The pressure-setting screw of a hydraulic valve needs a cover that keeps mud out and oil in. The screw has an M10 x 1 thread and sticks out between 9.3 and 14.1 mm, depending on its setting, beyond a copper sealing ring of 14 mm outside diameter on which the cover seats. Oil that creeps along the thread is at 2 bar at most. A solenoid 38 mm in diameter stands parallel to the screw, its axis 28.5 mm away, so the cover must stay within 9.5 mm of the screw's axis. It comes off for each adjustment. 400 are made a year.

The cover can use the screw's own thread, so it is a closed nut. The tapped depth is 15 mm, enough for the longest setting of 14.1 mm. The tap drill goes 3 mm further and leaves a 2 mm end, ample for 2 bar. The hole's floor must be flat, as drawn: a common 118° drill has a 2.7 mm point, which would break out through the top. So the hole is drilled short and finished to depth with a flat-bottomed 9 mm drill.

The solenoid decides the hexagon. One of 17 mm across flats measures 19.6 mm over its corners and would touch. I take 15.875 mm bar, which is 18.3 mm over the corners and still covers the whole sealing ring. The gap to the solenoid is only 0.3 mm, so a socket won't go on unless the coil is off.

The flats are 14 mm high; above them the nut is turned to 15 mm diameter, up to 20 mm in all, with a chamfered edge. It carries almost no load, so free-cutting steel 11SMnPb30, turned and tapped in one go, is enough. Paint protects the outside.

The model, in build123d:

```python
"""Cap nut."""

from build123d import *

UP = (Align.CENTER, Align.CENTER, Align.MIN)
ABOVE = (0, 0, 1)
ADJUSTER = (10, 1, 35)
CAP_HEX, CAP_TOP, CAP_DEPTH = (15.875, 14), (15, 20), 15


def drill(places, way, d, depth, pitch=None):
    """Cuts holes from the part being built; under a thread the tap drill goes three pitches further."""
    with Locations(*[Plane(p, z_dir=way) for p in places]):
        Cylinder(d / 2, depth, align=UP, mode=Mode.SUBTRACT)
        if pitch:
            Cylinder((d - pitch) / 2, depth + 3 * pitch, align=UP, mode=Mode.SUBTRACT)


def turned(points):
    """Adds a round piece from the (diameter, z) corners of its outside; a third number is the radius of the arc that ends there, negative if it is hollow."""
    points = [(0, points[0][1])] * (points[0][0] > 0) + points + [(0, points[-1][1])] * (points[-1][0] > 0)
    with BuildSketch(Plane.XZ) as section:
        with BuildLine():
            for a, b in zip(points[-1:] + points, points):
                ends = (a[0] / 2, a[1]), (b[0] / 2, b[1])
                if len(b) == 3:
                    RadiusArc(*ends, b[2])
                else:
                    Line(*ends)
        make_face()
    revolve(section.sketch, Axis.Z)


def hexagon(across, z, height, mode=Mode.ADD):
    """A hexagon head or socket on the part being built."""
    with BuildSketch(Plane.XY.offset(z)) as flats:
        RegularPolygon(across / 2, 6, major_radius=False)
    extrude(flats.sketch, height, mode=mode)


CAP = [(CAP_TOP[0] - 2, CAP_TOP[1]), (CAP_TOP[0], CAP_TOP[1] - 1), (CAP_TOP[0], CAP_HEX[1])]

with BuildPart() as cap:
    hexagon(CAP_HEX[0], 0, CAP_HEX[1])
    turned(CAP)
    drill([(0, 0, 0)], ABOVE, ADJUSTER[0], CAP_DEPTH, ADJUSTER[1])

result = cap.part
```
